Under the hinged end of a lid over mains equipment, a gutter must catch spilled water from the gap and from two side gutters, and lead it to an 8 x 4 mm drain in one side wall. The lid turns 95° about an axis 11 mm below the machine's top; its front face, 11 mm ahead of the axis, runs from a 3 mm radius at the top to 9 mm below the axis, and swings down into the gutter. The side gutters end 13 mm behind the axis, with floors 20 mm below the top and channels from 177.5 to 196 mm off centre; above 17 mm below the top their 1.5 mm outer webs run on to 12 mm ahead of the axis, where they carry the lid's pivots, and are folded out under the top as 1.5 mm brims that reach the side walls; the lid's foam, 9.5 mm below the top, needs 2 mm of squeeze 12 mm behind the axis; the side walls are 417 mm apart, and the top slopes away 31 mm ahead; 400 a year.

The swinging lid sets the section. The lower corner of its front face is √(11² + 9²) = 14.2 mm from the axis, so it dips to 25.2 mm below the top. I put the floor at 26.5 mm. The rounded upper corner reaches 14.3 mm forward, and the gutter's front web stands 16 mm ahead of the axis.

That floor is also 6.5 mm lower than those of the side gutters, so their water falls in.

The rear upstand ends 7.5 mm below the top, where the foam closes on it with 2 mm of squeeze. It is notched down to 20 mm for the two side channels, and beside them to 17 mm for their webs. Outside them it rises again to 3 mm below the top, so no water gets round the ends.

The piece is one sheet of 1.5 mm DC01, laser-cut and folded, 417 mm long so that both ends can be welded to the side walls. A 12 mm brim is welded under the top and stops 3 mm before the slope. It is powder coated with the hood.

The part in OpenSCAD (millimetres):

```openscad
// Lid front rail. The lid's heel swings in this gutter.

$fn = 96;

WALL = 1.5;
HALF_W = 210;
LID_HALF = 194;
LID_GAP = 2;
LID_T = WALL;
LID_DEPTH = 20;
LEDGE_W = 20;
RAIL_FLANGE = 12;
LID_SEAL = [8, 8];
LID_SEAL_SQUEEZE = 2;
UPSTAND_DROP = LID_T + LID_SEAL[1] - LID_SEAL_SQUEEZE;
FRONT_GUTTER = [205, 176, 26.5];  // web, upstand, depth
eps = 0.01;

// The points of an arc of radius r that rounds a corner.
function arc(before, corner, after, r) =
    let (
        come = (corner - before) / norm(corner - before),
        go = (after - corner) / norm(after - corner),
        turn = atan2(come[0] * go[1] - come[1] * go[0], come * go),
        side = sign(turn),
        heading = atan2(come[1], come[0]),
        start = corner - come * r * tan(abs(turn) / 2),
        centre = start + side * r * [-come[1], come[0]],
        steps = max(1, ceil($fn * abs(turn) / 360))
    )
    [for (i = [0:steps])
        let (a = heading + turn * i / steps)
        centre + side * r * [sin(a), -cos(a)]];

// A closed outline of [u, v] or [u, v, corner radius].
function rounded(outline) =
    let (n = len(outline), points = [for (p = outline) [p[0], p[1]]])
    [for (i = [0:n - 1])
        each len(outline[i]) > 2
            ? arc(points[(i + n - 1) % n], points[i], points[(i + 1) % n], outline[i][2])
            : [points[i]]];

// Channel under the rim of the lid's opening; y = 0 is the inside of its web.
module gutter(wide, deep, length, upstand = UPSTAND_DROP, brim = RAIL_FLANGE) {
    rotate([90, 0, 90])
        linear_extrude(length, center = true)
            polygon(rounded([
                [WALL - wide, -upstand],
                [WALL - wide, -deep, WALL],
                [0, -deep, WALL],
                [0, -WALL, 2 * WALL],
                [brim, -WALL],
                [brim, -2 * WALL],
                [WALL, -2 * WALL, WALL],
                [WALL, -deep - WALL, 2 * WALL],
                [-wide, -deep - WALL, 2 * WALL],
                [-wide, -upstand]
            ]));
}

// From side to side of the hood. Its upstand is notched for the side rails, and outside them it rises to their brims.
module cross_rail(web, upstand, deep) {
    wide = abs(web - upstand);
    half = HALF_W - WALL;
    edge = LID_HALF + LID_GAP;
    r = 2 * WALL;
    inner = edge - LEDGE_W + WALL;
    notch = [
        [edge + WALL + WALL, 0],
        [edge + WALL + WALL, -r],
        [edge + WALL, -r, WALL],
        [edge + WALL, r - LID_DEPTH],
        [edge, r - LID_DEPTH],
        [edge, -LID_DEPTH, WALL],
        [inner, -LID_DEPTH, WALL],
        [inner, -UPSTAND_DROP]
    ];
    other_side = [for (i = [len(notch) - 1:-1:0])
        let (p = notch[i])
        len(p) > 2 ? [-p[0], p[1], p[2]] : [-p[0], p[1]]];

    difference() {
        gutter(wide, deep, 2 * half, r);
        translate([0, WALL - wide + eps, 0])
            rotate([90, 0, 0])
                linear_extrude(WALL + 2 * eps)
                    polygon(rounded(concat(notch, other_side)));
    }
}

cross_rail(FRONT_GUTTER[0], FRONT_GUTTER[1], FRONT_GUTTER[2]);
```
